Two gym-machine uprights are braced by a level member between them, 1,150 mm above the floor. It ends on two flat steel plates that stand upright and close toward the front, each turned 16 degrees from the machine's midplane; along the member's centreline their faces are 172.6 mm apart. A 50 x 50 mm box tube from the seat post butts against the middle of its rear face and pushes forward with up to 2 kN. All of it is one weldment, made 300 times a year.

The member is a short beam pushed in the middle. I make it from 50 x 50 mm S235 box tube, the same height as the tube that meets it, so the two join flush above and below. The wall is 6 mm.

At worst the push bends it with 2 kN x 172.6 mm / 4 = 86 N m. With a section modulus of about 11.8 cm³ that is only 7 MPa, so the bridge hardly gives.

Each end is sawn at 16 degrees to lie flat on its plate. The tube is 172.6 mm long on its centreline, about 187 mm at the rear and 158 mm at the front. These are plane saw cuts, with nothing to mill. Plates close both ends, so a 4 mm vent goes in the front face, away from the joint with the post's tube.

CAD program (CadQuery, mm):

```python
"""Bridge, stood on end: z runs along it from the middle of its left end, and y points to the machine's front."""

from math import cos, radians, sin, tan
import cadquery as cq

# Box tubes: width, height, wall; corner radius two walls
WALL = 2.5
HEAVY_PLATE = 8
FRAME_TUBE = (150, 70, WALL)
CROSS_TUBE = (100, 50, WALL)
BRIDGE_TUBE = (50, 50, 6)
VENT = 4                                                               # in tubes that are welded shut
FLOOR_PAD = (130, 100, 5)
TOWER_X, SPLAY = 220, 16
LEAN_OUT = 21
LEAN_BACK = 17
LEG_LENGTH = 820
TIE_Z = 1150

BASE_Z = FLOOR_PAD[2]
DECK_Z = BASE_Z + CROSS_TUBE[1]
FACE_X = FRAME_TUBE[0] / 2

# Side view of a tower: the leg leans out to the knee, the mast leans back to the bridge
KNEE_Y = LEG_LENGTH * sin(radians(LEAN_OUT))
KNEE_Z = DECK_Z + HEAVY_PLATE + LEG_LENGTH * cos(radians(LEAN_OUT))
MAST_Y = KNEE_Y - (TIE_Z - KNEE_Z) * tan(radians(LEAN_BACK))

# Half the bridge, from the middle to the plate on the splayed tower
BRIDGE_X = (
    TOWER_X
    - (FACE_X + HEAVY_PLATE) * cos(radians(SPLAY))
    - MAST_Y * sin(radians(SPLAY))
)
BRIDGE_LENGTH = 2 * BRIDGE_X

w, h, wall = BRIDGE_TUBE
rise = h * tan(radians(SPLAY))

bore = (
    cq.Workplane("XY", origin=(0, 0, -h))
    .rect(w - 2 * wall, h - 2 * wall)
    .extrude(BRIDGE_LENGTH + 2 * h)
    .edges("|Z")
    .fillet(wall)
)

# Side view of the length between the mitred ends
mitres = (
    cq.Workplane("YZ")
    .polyline([
        (-h, -rise),
        (h, rise),
        (h, BRIDGE_LENGTH - rise),
        (-h, BRIDGE_LENGTH + rise),
    ])
    .close()
    .extrude(w, both=True)
)

vent = (
    cq.Workplane("XZ", origin=(0, h / 2, BRIDGE_LENGTH / 4))
    .circle(VENT / 2)
    .extrude(2 * wall)
)

result = (
    cq.Workplane("XY", origin=(0, 0, -h))
    .rect(w, h)
    .extrude(BRIDGE_LENGTH + 2 * h)
    .edges("|Z")
    .fillet(2 * wall)
    .cut(bore)
    .intersect(mitres)
    .cut(vent)
)
```
